Each finger of a small gripper needs a link that controls its tilt; that makes 600 a year. The same part should serve both sides.

Measure from the pivot in the frame. The second pivot, in the finger, is 39.4 mm away. At both, a 4 x 16 mm steel pin passes through a tongue 8.4 mm thick, centred on the linkage's mid-plane, and the tongue turns on the pin. The frame's tongue reaches 5.5 mm from its pin toward the link, the finger's 7.5 mm. The link swings 79° at the frame and 72° at the finger.

Behind the frame pivot a wall stands 6 mm away. Halfway between the pivots, stay within 2 mm of their line on the inner side, where round objects lie, and within 6 mm on the outer side.

The force along the link reaches 55 N. Pins are fitted from above, in a dry room.

The tongues turn on the pins, so the link holds the pins, in a fork at each end. It is printed in tough resin, and both forks are drilled in one jig.

Each fork has a 9 mm gap, for 0.3 mm of play on each side, and two 3.5 mm cheeks. Resin shouldn't carry a lasting press fit, so the pins are bonded in 4.1 mm bores. Each bore ends at the drill's point, which stops the pin; a 1.5 mm vent runs on through a small boss, for adhesive and for a punch. The forks are 9.8 mm deep, which clears the finger's tongue as it turns.

The bar is 5.4 mm wide and bowed outward. Its inner edge lies only 1.1 mm from the pivots' line at mid-length, against 5.5 mm at the eyes, so a round object finds room. Over the solid 5.4 x 16 mm section, 55 N is 0.6 MPa of direct tension. The forks' floors are weaker: there only the two cheeks carry, 5.4 x 7 mm together, and the bow puts their middle 0.9 mm off the pivots' line. That gives 1.5 MPa of tension and as much again in bending, about 3 MPa in all, or a tenth of what a tough resin bears.

The model, in CadQuery:

```python
"""Inner link."""

from math import radians, tan
import cadquery as cq

LINK_LENGTH = 39.4
DEPTH = 16  # fingers and links
EYE_R = 5.5
EDGE_R = 1  # rounding of the printed edges
PIN_D, PIN_L, PIN_CHAMFER, PIN_PROUD = 4, 16, 0.4, 0.5
PIN_BORE = 4.1  # a bond line of 0.05 in the cheeks, and 0.1 of play in the tongue
DRILL_POINT, VENT_D = 118, 1.5  # the vent takes the lower cheek's adhesive, and a punch to drive the pin out
SEAT_BOSS_D, SEAT_BOSS_H = 8, 1  # backs the pin's seat under the lower cheek
LEAD_IN = 0.3
LINK_W, LINK_BOW, LINK_BOW_R = 5.4, 4.3, 75
LINK_BLEND_R = 8
CHEEK_GAP = 9
FORK_DEPTH = 9.8
POINT_SLOPE = tan(radians(90 - DRILL_POINT / 2))
PIN_REACH = PIN_L - PIN_PROUD - (PIN_BORE / 2 - PIN_D / 2 + PIN_CHAMFER) * POINT_SLOPE  # depth of the full bore, at which the pin's end meets the drill's point


def fork_bore(top, gap_top, gap_low, bottom):
    """The bore through a fork's two cheeks. It ends in the drill's point, on which the pin stops, and a vent runs on from there."""
    r, c, end = PIN_BORE / 2, LEAD_IN, top - PIN_REACH
    return (
        cq.Workplane("XZ")
        .polyline([
            (0, bottom),
            (VENT_D / 2, bottom),
            (VENT_D / 2, end - (r - VENT_D / 2) * POINT_SLOPE),
            (r, end),
            (r, gap_low - c),
            (r + c, gap_low),
            (r + c, gap_top),
            (r, gap_top + c),
            (r, top - c),
            (r + c, top),
            (0, top),
        ])
        .close()
        .revolve(360, (0, 0), (0, 1))
    )


def link_bore(gap):
    """The bore through a fork of a link or a finger, and through its boss."""
    return fork_bore(DEPTH / 2, gap / 2, -gap / 2, -DEPTH / 2 - SEAT_BOSS_H)


mid = LINK_LENGTH / 2
eyes = [(0, 0), (LINK_LENGTH, 0)]
outline = (
    cq.Sketch()
    .push([(mid, LINK_BOW_R - LINK_BOW)])
    .circle(LINK_BOW_R)
    .circle(LINK_BOW_R - LINK_W, mode="s")
    .reset()
    .push([(mid, 0)])
    .rect(LINK_LENGTH, 2 * EYE_R, mode="i")
    .reset()
    .push(eyes)
    .circle(EYE_R)
    .reset()
    .clean()
    .vertices(cq.selectors.BoxSelector((1, -2 * EYE_R, -1), (LINK_LENGTH - 1, 2 * EYE_R, 1)))
    .fillet(LINK_BLEND_R)
    .reset()
)
seat_bosses = (
    cq.Workplane("XY", origin=(0, 0, -DEPTH / 2))
    .pushPoints(eyes)
    .circle(SEAT_BOSS_D / 2)
    .extrude(-SEAT_BOSS_H)
    .faces("<Z")
    .edges()
    .fillet(SEAT_BOSS_H / 2)
)
bore = link_bore(CHEEK_GAP)
link = (
    cq.Workplane("XY", origin=(0, 0, -DEPTH / 2))
    .placeSketch(outline)
    .extrude(DEPTH)
    .faces("|Z")
    .edges()
    .fillet(EDGE_R)
    .cut(cq.Workplane("XY").pushPoints(eyes).box(2 * FORK_DEPTH, 4 * EYE_R, CHEEK_GAP))
    # the edges at which the forks take in their tongues, but for those at the floor
    .faces("|Z")
    .faces(cq.selectors.BoxSelector((-FORK_DEPTH, -2 * EYE_R, -CHEEK_GAP / 2 - 1), (LINK_LENGTH + FORK_DEPTH, 2 * EYE_R, CHEEK_GAP / 2 + 1)))
    .edges("not |Y")
    .chamfer(LEAD_IN)
    .union(seat_bosses)
    .cut(bore)
    .cut(bore.translate((LINK_LENGTH, 0, 0)))
)

result = link
```
